Needed: a seal inside the outer end of a spraying drone's tubular arm. It keeps liquid from a hose joint in the arm out of the motor pod, where the electronics are.

- The tube's bore is 37 mm.
- From the tube's axis, with the pod upright: two power leads of 5.4 mm at 10 mm to each side and 8.5 mm up; one signal lead of 3.2 mm at 14 mm up; one rigid steel pipe of 6 mm at 8 mm down.
- All four run along the tube, and have their end fittings on when the seal is put round them.
- Rotor vibration must not chafe the leads.
- Pesticide may stand against one face if the hose joint leaks.
- 12,000 a year.

The seal has to fit one tube and four lines, all round, so a plain rubber disc is enough. It is die-cut from 6 mm FKM sheet; a moulded plug with lips would seal little better and need a tool. EPDM would be cheaper, but it swells and softens in the oils and aromatic solvents that many pesticides contain, and a leak may leave them standing against the disc.

The disc is 38 mm across, 1 mm more than the bore, so it wedges in by friction and can be pulled out for repair. Six millimetres of thickness keeps it from tipping in the tube, and gives each lead a broad support against chafing.

The bores are 5 % under size: 5.13 mm for the power leads, 3.04 mm for the signal lead and 5.7 mm for the pipe. The power leads lie nearest the edge, with 3.3 mm of rubber left outside them. Since the end fittings can't pass, a knife slit into each bore lets the lines in from the side, and the tube presses the slits shut.

The part in CadQuery (millimetres):

```python
"""Arm bung."""

import cadquery as cq

POWER_D = 5.4
SIGNAL_D = 3.2
ARM_POWER, ARM_SIGNAL = (10, 8.5), (0, 14)  # (y, z) in the arm
HOLDER_T = 6
GRIP_ON_LEAD = 0.95
ARM_D = 40
ARM_WALL = 1.5
FEED_D = 6
FEED_Z = -8


def across(y, z):
    return [(-y, z), (y, z)]


def make_arm_bung():
    """Seals the pod from the arm and the hose's joint; it grips each lead and the feed pipe, which enter it by a knife slit.

    It is drawn lying flat, without the slits: the tube's axis is z, and the arm's y and z (up) are x and y here."""
    bung = cq.Workplane("XY").circle((ARM_D - 2 * ARM_WALL + 1) / 2)
    for d, holes in ((POWER_D, across(*ARM_POWER)), (SIGNAL_D, [ARM_SIGNAL]), (FEED_D, [(0, FEED_Z)])):
        bung = bung.pushPoints(holes).circle(d * GRIP_ON_LEAD / 2)
    return bung.extrude(HOLDER_T)


result = make_arm_bung()
```
